- Carries the moving end of a drag chain and a plug box on a lift carriage that runs up and down a mast.
- Datum: on the carriage plate's front face, below the chain's middle, at the height of the chain's seat. Seen from the front, x runs to the right; f runs forward, z up.
- Chain end: foot 56 × 44 centred at f 117, M4 at ±22, ±11; its cables go down through a 26 × 30 opening.
- Plug box: 30 × 100, centred at x −46, f 87, M4 at f ±38 from its middle.
- Carriage plate: M5 threads at x −46 and −6, z 22. A switch barrel, 8 diameter, sticks out of it at x −18, z 42.
- The mast's left face is at x 12 and its front face at f 88; nothing may touch it.
- The chain's fixed strand stands in front of the mast, at f 95 to 139, and leans to the left. The bracket passes beside it; with the carriage at the top, the strand's left side is at x 33.
- A snagged chain pulls down with 100 N.
- Damp and dusty. 10 needed a year.

The chain hangs in front of the mast while the carriage is behind it, so the bracket has to reach round the mast's left side. I make it an L in plan, from 3 mm aluminium with one bend.

The arm beside the mast is 65 mm wide and clears it by 8 mm. At the front it widens to 92 mm under the chain's foot, and its rear edge there passes 4 mm ahead of the mast. Its right edge, at x 31, is only 2 mm from the chain's fixed strand when the carriage is at the top, so it must not grow that way. The plug box fits along the arm's left edge, 3 mm from the chain's foot.

At the carriage the sheet turns up into a flange for the two M5 screws. It ends at z 33, 5 mm under the switch barrel.

A 100 N snag acts about 114 mm from the bend: 11,400 / (65 × 3² / 6) = 117 MPa, against a yield near 190 for this sheet. Indoors the bare aluminium needs no coating.

The model, in CadQuery:

```python
"""Chain bracket.

x = 0 is the mast's middle, y runs to the rear, against the brief's f, and z = 0 is the chain's seat.
The brief's datum lies at x = CHAIN_END[0], y = PLATE_Y, z = 0.
"""

import math
import cadquery as cq


def sin(degrees):
    return math.sin(math.radians(degrees))


def cos(degrees):
    return math.cos(math.radians(degrees))


def corners(a, b, about=(0, 0)):
    """The four corners of a rectangle of half sizes a and b."""
    return [(about[0] + i * a, about[1] + j * b) for i in (-1, 1) for j in (-1, 1)]


CLEAR = {3: 3.4, 4: 4.5, 5: 5.5, 6: 6.6, 8: 9}  # ISO 273 medium
SIZE_20_HEIGHT = 30
MAST_Y = 285
MAST_D = 40
MAST_REAR = MAST_Y + MAST_D / 2
SPACER = (44, 80, 18)
PLATE_Y = MAST_REAR + SIZE_20_HEIGHT + SPACER[2]
REACH_SWITCH_Z = 557
LINK = 47
CHAIN_Y = 236
CHAIN_START, CHAIN_LEAN, CHAIN_RISE = (12, 565), 1, 13
CHAIN_ARCH = (9, 35, 33, 20, 34, 21, 27, 1)  # turn at each pin over the arch
CHAIN_KINK, CHAIN_FALL = 13, 12
CHAIN_SHELF_Z, CHAIN_BRACKET_T = 515, 3
CHAIN_BRACKET_HOLES = ((-98, 537), (-58, 537))
PLUG_BOX_AT, PLUG_BOX, PLUG_BOX_HOLES = (-98, 266), (30, 100, 38), ((0, -38), (0, 38))


def chain_pins(turns):
    """Each pin's place (x, z)."""
    pins, heading = [CHAIN_START], 90
    for turn in turns:
        heading += turn
        pins.append((pins[-1][0] + LINK * cos(heading), pins[-1][1] + LINK * sin(heading)))
    return pins


def chain_turns():
    """The turn at each pin."""
    return [CHAIN_LEAN, *[0] * (CHAIN_RISE - 1), *CHAIN_ARCH, CHAIN_KINK, *[0] * (CHAIN_FALL - 1)]


PINS = chain_pins(chain_turns())
CHAIN_END = PINS[-1]
CHAIN_END_HOLES = corners(22, 11, (CHAIN_END[0], CHAIN_Y))


def shifted(spots, about):
    return [(u + about[0], v + about[1]) for u, v in spots]


t, top = CHAIN_BRACKET_T, REACH_SWITCH_Z - 9 - CHAIN_SHELF_Z
left, right, front = PLUG_BOX_AT[0] - PLUG_BOX[0] / 2, CHAIN_END[0] + 31, CHAIN_Y - 25

# Bent sheet, inner radius t + 1
sheet = (
    cq.Workplane("YZ", origin=(left, 0, 0))
    .polyline([
        (CHAIN_Y, -t), (PLATE_Y, -t), (PLATE_Y, top),
        (PLATE_Y - t, top), (PLATE_Y - t, 0), (CHAIN_Y, 0),
    ])
    .close()
    .extrude(-48 - left)
)
sheet = sheet.edges(cq.selectors.NearestToPointSelector(((left - 48) / 2, PLATE_Y - t, 0))).fillet(t + 1)
sheet = sheet.edges(">Y and <Z").fillet(2 * t + 1)

# Shelf under the chain's end
shelf = (
    cq.Workplane("XY", origin=(left, front, -t))
    .rect(right - left, CHAIN_Y + 25 - front, centered=False)
    .extrude(t)
    .edges("|Z").edges("<Y or >X").fillet(4)
)

plate_holes = (
    cq.Workplane("XZ", origin=(0, PLATE_Y, 0))
    .pushPoints(shifted(CHAIN_BRACKET_HOLES, (0, -CHAIN_SHELF_Z)))
    .circle(CLEAR[5] / 2)
    .extrude(t)
)
shelf_holes = (
    cq.Workplane("XY", origin=(0, 0, -t))
    .pushPoints([*CHAIN_END_HOLES, *shifted(PLUG_BOX_HOLES, PLUG_BOX_AT)])
    .circle(CLEAR[4] / 2)
    .extrude(t)
)
window = (
    cq.Workplane("XY", origin=(CHAIN_END[0], CHAIN_Y, -t))
    .rect(26, 30)
    .extrude(t)
    .edges("|Z").fillet(5)
)

result = sheet.union(shelf).cut(plate_holes).cut(shelf_holes).cut(window)
```
